Two uprights carry a bridge over a conveyor, and the filling head hangs from the bridge.

- Clear height between foot plate and bridge: 395 mm.
- Foot plate and bridge each have two 9 mm holes for every upright, 25 mm either side of its axis along the belt.
- A tray guide passes 30 mm from the axis, on the belt side.
- Worst load on one upright, when the needles jam: 420 N of pull, and 44 N·m that tips it along the belt.
- The rear upright also carries air fittings and a switch box on its outer face. Their M4 screws are on lines 25 mm either side of the axis, at heights settled during assembly.
- Wet wiping, in plain sight.
- 120 a year, front and rear alike.

Fittings at heights not yet settled call for slots rather than drilled holes. A 50 x 100 mm slotted aluminium profile has two on each wide face, 25 mm either side of the middle, just where the screws fall. Its 50 mm side lies across the belt and leaves 5 mm to the tray guide.

The 100 mm side lies along the belt, against the tipping load. The two end walls alone carry 44 N·m at about 5 MPa.

The profile's cores are also 25 mm from the middle. Tapped M8, 22 mm deep at both ends, they meet the holes in foot and bridge without brackets. In a jam a screw sees 44 / 0.05 + 420 / 2, about 1.1 kN, which is little for M8.

Both ends are sawn square at 395 mm, since they set the bridge's height. The profile is then anodised.

CAD program (CadQuery, mm):

```python
"""Column."""

import cadquery as cq

BOTH = (-1, 1)
PROFILE_R = 2
PROFILE_WALL = 2.2
SLOT_W, SLOT_ROOM, SLOT_SHOULDER, SLOT_D, CORE_D = 8.2, 16, 5.1, 9, 6.8  # slot 8, cores for M8
CORE_TAP = 22
COLUMN_W = 100
COLUMN_T = 50
COLUMN_L = 395
COLUMN_SLOT = COLUMN_W / 4


def mirrored(half):
    """A whole outline from its right half."""
    outline = half + [(-u, v) for u, v in reversed(half)]
    return outline + outline[:1]


def slot_places(w, h):
    """The six slots of a profile w wide and h high: each points its y axis into the metal."""
    places = [(s * w / 2, 0, s * 90) for s in BOTH]
    places += [(s * w / 4, k * h / 2, 90 + k * 90) for s in BOTH for k in BOTH]
    return [cq.Location(cq.Vector(x, y, 0), cq.Vector(0, 0, 1), angle) for x, y, angle in places]


SLOT = mirrored([(SLOT_W / 2, -1), (SLOT_W / 2, PROFILE_WALL), (SLOT_ROOM / 2, PROFILE_WALL), (SLOT_ROOM / 2, SLOT_SHOULDER), (SLOT_W / 2, SLOT_D)])

CORES = [(s * COLUMN_SLOT, 0) for s in BOTH]


def column_section():
    wall = PROFILE_WALL
    housing = mirrored([(SLOT_ROOM / 2 + wall, 0), (SLOT_ROOM / 2 + wall, SLOT_SHOULDER + 1), (SLOT_W / 2 + 1, SLOT_D + wall)])
    return (
        cq.Sketch()
        .rect(COLUMN_W, COLUMN_T)
        .vertices()
        .fillet(PROFILE_R)
        .reset()
        .rect(COLUMN_W - 2 * wall, COLUMN_T - 2 * wall, mode="s")
        .rect(COLUMN_W, wall)
        .push(CORES)
        .rect(wall, COLUMN_T)
        .circle(6.5)
        .circle(CORE_D / 2, mode="s")
        .reset()
        .push(slot_places(COLUMN_W, COLUMN_T))
        .polygon(housing)
        .polygon(SLOT, mode="s")
        .reset()
        .clean()
    )


column = cq.Workplane("XY").placeSketch(column_section()).extrude(COLUMN_L)

# M8 threads in both ends of the cores
for end, z in (("<Z", 0), (">Z", COLUMN_L)):
    column = column.faces(end).workplane(origin=(0, 0, z)).pushPoints(CORES).hole(8, CORE_TAP)

result = column
```
